- Stops a plug-in supply that is pushed in upside down, in either of two bays side by side, before its card reaches the contacts.
- Datum: the middle line between the bays; y from the case's front, z from its underside, mm.
- Stands on a circuit board, top at z 6.6, with M3 threads below it at y 28 and 41.
- Sockets on both sides: from x 6.5 outward, y 35.5 to 49.5, top at z 15.6.
- A supply that is home has its front face at y 50, from x 5.75 outward. Its card runs 10.5 ahead of that face and starts at x 10.5.
- Card height: z 9.8-11.4 the right way up, 30.2-31.8 upside down.
- The face is also the supply's air intake: cover little of it.
- Push: 40 N by hand. Lid at z 43.2. One per switch, 8,000 a year.

The two card heights are 20.4 mm apart, so a plate that stands only in the upper zone tells them apart. I bend one piece from 0.8 mm galvanised steel in a progressive die. It is a channel 10.2 mm wide, which fits between the sockets, with a wing folded out into each bay.

The wings stand from z 19 to 37, above the sockets and the correct card. Their rear faces are at y 49.5, half a millimetre ahead of a supply that is home. An inverted card meets them with the supply 10 mm out. They reach to x 17.5, which overlaps the card by 7 mm and covers only the edge of the intake.

As a wing bends, the card bears on it near x 10.5, 5.8 mm from the side wall. That gives 40 x 5.8 = 232 N·mm on 18 x 0.8² / 6 = 1.92 mm³, or 121 MPa if the whole height shares it. That is close enough to yield to need a test.

The part in OpenSCAD (millimetres):

```openscad
/* Bay key. Stands on the board between the sockets; a wing in each bay stops the card of a supply that is upside down.
Here z = 0 is the board's top, 6.6 above the case's underside; x and y are the brief's. */

$fn = 96;
eps = 0.01;

D = 235;
T = 0.8;  // galvanised steel sheet
PSU_L = 185;
GUIDE_W = 10.2;
ZINC_R = 0.8;  // bend radius in sheet that stays unpainted
BAY_KEY_Y = [23, 46];
WING_Y = D - PSU_L - 0.5;
WING_Z = [19, 37];
WING_X = 17.5;
BAY_KEY_SCREWS = [28, 41];  // y
STANDOFF_H = 5;
BOARD_T = 1.6;
BOARD_TOP = STANDOFF_H + BOARD_T;
SCREW_HOLE = 3.2;

m = T / 2;
side = (GUIDE_W - T) / 2;
y0 = BAY_KEY_Y[0];
y1 = BAY_KEY_Y[1];
low = WING_Z[0] - BOARD_TOP;
top = WING_Z[1] - BOARD_TOP;
outer_r = ZINC_R + T;

function arc(c, r, from, to, n = 24) =
    [for (i = [0:n]) let (a = from + (to - from) * i / n) c + r * [cos(a), sin(a)]];

// rectangle on the x axis with its lower corners rounded
module trough(w, r) {
    hull() {
        for (s = [-1, 1])
            translate([s * (w / 2 - r), r])
                circle(r);
        translate([-w / 2, r])
            square([w, top - r]);
    }
}

module channel() {
    difference() {
        translate([0, y1, 0])
            rotate([90, 0, 0])
                linear_extrude(y1 - y0)
                    difference() {
                        trough(GUIDE_W, outer_r);
                        translate([0, T])
                            trough(GUIDE_W - 2 * T, ZINC_R);
                    }

        // chamfer on the top front corner of both walls
        rotate([90, 0, 90])
            linear_extrude(GUIDE_W + 2, center = true)
                polygon([
                    [y0 - eps, low - eps],
                    [y0 + top - low + eps, top + eps],
                    [y0 - eps, top + eps]
                ]);
    }
}

module wing() {
    bend = [side - m + outer_r, WING_Y - outer_r];
    translate([0, 0, low])
        linear_extrude(top - low)
            polygon(concat(
                [[side - m, y1 - eps], [side + m, y1 - eps]],
                arc(bend, ZINC_R, 180, 90),
                [[WING_X, WING_Y - T], [WING_X, WING_Y]],
                arc(bend, outer_r, 90, 180)
            ));
}

difference() {
    union() {
        channel();

        // wings
        wing();
        mirror([1, 0, 0])
            wing();
    }

    // screw holes
    for (y = BAY_KEY_SCREWS)
        translate([0, y, -eps])
            cylinder(h = T + 2 * eps, r = SCREW_HOLE / 2 + 0.1);
}
```
